The moving end of a gantry robot's cable chain runs beside the machine and has to be towed by the bridge. Design the link between them.

Everything is measured from the first of two M6 threads in the bridge's end plate, x along the travel and y inwards:
- Threads at (0, 0) and (60, 0), in a flat top face whose edge is at y = -20.
- Chain end: 150 mm wide with a flat underside, up to 10 mm above that face, M6 bolts with nuts at (43.4, -43) and (43.4, -157).
- Load from chain and cables: 150 N in any direction, at y = -100, reversing with every stroke.
- The chain end should droop less than 0.2 mm.
- Oil mist and chips.

We need 30 a year.

The bridge's face and the chain's underside are both level, so a flat plate that lies on one and carries the other needs no bend. It is laser-cut from 8 mm S235, 90 × 190 mm with 5 mm corners, and zinc plated. Four 6.6 mm holes match the two threads and the chain's two bolts. Those bolts need to be M6 × 25, to pass the chain's 5 mm foot, the plate and an 8 mm lock nut.

The plate overhangs the edge, with the load 80 mm out. Pressed down, it bends there at 150 × 80 / 960 = 12.5 MPa. Pulled up, it hangs on its two screws, 100 mm from the load, and the section through their holes bends at 150 × 100 / 819 = 18 MPa. Both are low enough for a load that reverses all day. The droop at the middle of the chain end is 150 × 80³ / (3 × 210,000 × 3840) = 0.03 mm. But the chain end reaches 155 mm out, and half the load comes in at its outer bolt, 137 mm out. That half alone lowers the outer edge by 75 × 137² × (3 × 155 - 137) / (6 × 210,000 × 3840) = 0.10 mm, half of the 0.2 mm limit, and the chain stays within its 10 mm of height. At 6 mm thick the droop there would be 0.23 mm, over the limit. At 3 mm thick it would be eight times as much as at 6 mm, 1.8 mm, and would need a folded edge to stiffen it.

The 190 mm length carries the plate 18 mm past the outer bolt, so the chain's foot is supported across nearly its whole width.

The part in build123d (millimetres):

```python
"""X chain bracket. Its origin lies under the first screw on the end carriage."""

import math
from build123d import *

THICK = 20
PAD = 12
CLEARANCE = {5: 5.5, 6: 6.6, 8: 9, 10: 11, 12: 13.5, 16: 17.5}
COLUMN_TOP = 1810
RUNWAY_H = 200
RUNWAY_Z = COLUMN_TOP + 2 * THICK
RUNWAY_TOP = RUNWAY_Z + RUNWAY_H
RAIL_30 = (28, 26, 8, 80, 12)
X_BLOCK = (RAIL_30, 45, 60, 93, 120, 60, 40, 70)
CARRIAGE_Z = RUNWAY_TOP + PAD + X_BLOCK[1]
CHAIN_H = 60
CHAIN_END = 40
CHAIN_SCREW = 28
X_CHAIN = (150, 100, 5, 14, 3, -1)
X_BRACKET_T, X_BRACKET_SCREWS = 8, [(165, -140), (225, -140)]
X_BEND = (-5, -240, CARRIAGE_Z + THICK + X_BRACKET_T + CHAIN_H / 2 - X_CHAIN[1])


def link_pitch(chain):
    return 2 * chain[1] * math.sin(math.pi / 2 / chain[2])


def chain_end(chain, moving):
    """How far the fixed or the moving end lies from the bend's centre."""
    return chain[3 + moving] * link_pitch(chain) + CHAIN_END


def chain_screws(chain, moving=None):
    """An end bracket's screws, from the bend's centre or from its own pin."""
    pin = 0 if moving is None else chain_end(chain, moving) - CHAIN_END
    return [(pin + CHAIN_SCREW, side * (chain[0] / 2 - 18)) for side in (-1, 1)]


def moved(points, x, y):
    return [(u + x, v + y) for u, v in points]


def drilled(face, points, d, depth=None):
    with Locations(face), Locations(*points):
        Hole(d / 2, depth)


with BuildPart() as part:
    top = Pos(-X_BRACKET_SCREWS[0][0], -X_BRACKET_SCREWS[0][1], X_BRACKET_T)
    with BuildSketch(), Locations((30, -80)):
        RectangleRounded(90, 190, 5)
    extrude(amount=X_BRACKET_T)
    drilled(top, X_BRACKET_SCREWS + moved(chain_screws(X_CHAIN, 1), *X_BEND[:2]), CLEARANCE[6])

result = part.part
```
